A chain drive beside a wheel must be covered against fingers and dropped parts. Origin: wheel axle at the frame plate's outer face, x toward the gearmotor, z outward.

- The frame plate ends at x 178 and has M5 threads at x 169, y ±20.
- A welded 2 mm band already surrounds the chain. Its straight sides lie between y 44 and 46 on both sides, reach x 150 and stand 19 mm high.
- The motor shaft, at x 109.5, ends at z 34. The chain reaches x 139 at full tension.
- The tyre has a 75 mm radius and fills z 22 to 62. The wheel must come off outward with the guard in place.
- No working load, only knocks by hand.
- The guard is removed to tension the chain.
- Dry indoor use; 600 a year.

The band covers the chain's edge, so the guard has to close the outer face and the open end. I fold it from one piece of 2 mm S235, laser-cut and powder coated; knocks ask for no more.

Its cover lies at z 38 to 40, which leaves 4 mm over the motor shaft. Two side flanges run down in line with the band and stop 0.5 mm above its rim, so the guard seats on its foot and not on the band. At x 156, beyond the chain, the sheet steps down to the frame plate and forms the foot. Two 5.5 mm holes there take the M5 screws, both reached from outside.

The band ends 6 mm short of the step. With a step of only y ±38 and side flanges no longer than the band, an upright gap of 8.5 mm would stand at each corner, 31 mm from the chain: a finger or a small screw gets in. So the step and foot reach y ±41.5, and each side flange runs on to x 158 and, from x 152, reaches down to 0.5 mm above the frame plate. Where the bends meet, the sheet is notched to 0.5 mm past them, so that it folds without tearing. What stays open at these corners is under 4 mm wide, too narrow for a finger or a screw's head.

The cover begins at x 67 and would foul the tyre, so its edge is cut to a 78 mm arc about the axle. That gives 3 mm of clearance, and the wheel slides off past it.

The model, in build123d:

```python
"""Chain guard. Here z starts at the vehicle's middle plane: the frame plate's outer face, the brief's z 0, lies at z 78."""

from build123d import *

WHEEL_D = 150
PLATE_Y, PLATE_T = 70, 8  # drive side plate
PLATE_X = (-60, 178)
GUARD_T, GUARD_X, GUARD_PITCH, GUARD_Y = 2, 169, 40, 116
SHROUD_R, SHROUD_L, SHROUD_H = 45, 150, 19  # the band round the chain


def folded(plane, line, thick, radius):
    """The section of a bent sheet: one face follows the line, the metal lies to its left."""
    ways = [(Vector(b) - Vector(a)).normalized() for a, b in zip(line, line[1:])]
    lefts = [Vector(-w.Y, w.X) for w in ways]
    mitres = [lefts[0], *[(a + b) / (1 + a.dot(b)) for a, b in zip(lefts, lefts[1:])], lefts[-1]]
    other = [Vector(p) + m * thick for p, m in zip(line, mitres)]
    with BuildSketch(plane) as shape:
        Polygon(*line, *[(p.X, p.Y) for p in other[::-1]], align=None)
        for k in range(1, len(line) - 1):
            left_turn = ways[k - 1].cross(ways[k]).Z > 0
            for corner, inner in ((other[k], left_turn), (Vector(line[k]), not left_turn)):
                fillet(shape.vertices().sort_by_distance(corner)[0], radius if inner else radius + thick)
    return shape.sketch


foot, start, step = PLATE_Y + PLATE_T, 67, GUARD_X - 13
half, rim = SHROUD_R - GUARD_T / 2, foot + SHROUD_H + 0.5
end, low = SHROUD_L + 2, foot + 0.5  # beyond the band, the side flanges reach down to the frame plate
relief = GUARD_T + 0.5  # the corners are notched to 0.5 past the bends
with BuildPart() as guard:
    extrude(folded(Plane.XZ, [(start, GUARD_Y), (step, GUARD_Y), (step, foot), (PLATE_X[1], foot)], GUARD_T, GUARD_T), half - relief, both=True)
    extrude(folded(Plane.YZ.offset(start), [(-half, rim), (-half, GUARD_Y), (half, GUARD_Y), (half, rim)], GUARD_T, GUARD_T), step - relief - start, dir=(1, 0, 0))
    with Locations(*[(end, s * (half + GUARD_T / 2), low) for s in (-1, 1)]):
        Box(step + GUARD_T - end, GUARD_T, GUARD_Y - relief - low, align=(Align.MIN, Align.CENTER, Align.MIN))
    with Locations((0, 0, GUARD_Y)):
        Hole(WHEEL_D / 2 + 3, GUARD_T)  # room for the tyre
    with Locations((GUARD_X, -GUARD_PITCH / 2, foot), (GUARD_X, GUARD_PITCH / 2, foot)):
        Hole(5.5 / 2, GUARD_T)

result = guard.part
```
